- Ties one end of a cast silicone actuator to two cloth straps, which run along the sides of the wearer's finger.
- Datum: the middle of the end chamber's sole; x along the finger, y across, z up into the silicone.
- Silicone: the sole is 1.5 mm thick or more, and flat over the middle 12 mm of its width. The chamber is 10 mm long at the shortest, with its ends rounded by 2 to 3 mm. The silicone is poured round this part.
- Straps: their outer faces stand at y = ±9.25 mm, and their ends cover z = -0.5 to -4 mm. They are sewn on by hand.
- Load: 23 N along x, shared by the two straps, at every curl.
- 300 a year, ten to a glove.

Thread would cut through bare silicone, so something that can be sewn has to be cast into it. Open polyester mesh does both jobs: the silicone flows through its openings and locks, and the free ends take stitches.

The shape is a U, 8 mm long, which fits the shortest chamber. The middle 12 mm of its width lies in the lowest 0.25 mm of the sole; the chamber's rounded ends leave its two edges bare. The legs are 18.5 mm apart inside, so they lap the straps' outer faces, and reach 4 mm down to the end of the lap.

Each leg passes 11.5 N through 8 × 0.25 mm, or 5.8 N/mm² over the gross section. The openings raise that, and the hold in the silicone is still to be tested.

It is cut on the laser as a strip of 8 × 26.5 mm. The heat seals the edges, and two creases make the legs.

The model, in OpenSCAD:

```openscad
// Anchor.

$fn = 96;

ACT_W = 19;
// open mesh, cast into each end chamber's sole; its legs lap the stays and pass them the thrust, 23 N at most
ANCHOR_L = 8;
ANCHOR_LEG = 4;
MESH_T = 0.25;
FOLD_R = 0.5;
eps = 0.01;

// An upright section from z = bottom to z = top, its two upper corners rounded.
module arch(w, bottom, top, r) {
    hull() {
        translate([-w / 2, bottom])
            square([w, top - r - bottom]);
        for (side = [-1, 1])
            translate([side * (w / 2 - r), top - r])
                circle(r);
    }
}

// The mesh across x: up one leg, across the sole and down the other.
module anchor_profile() {
    difference() {
        arch(ACT_W, -ANCHOR_LEG, MESH_T, FOLD_R + MESH_T);
        arch(ACT_W - 2 * MESH_T, -ANCHOR_LEG - eps, 0, FOLD_R);
    }
}

rotate([90, 0, 90])
    linear_extrude(height = ANCHOR_L, center = true)
        anchor_profile();
```
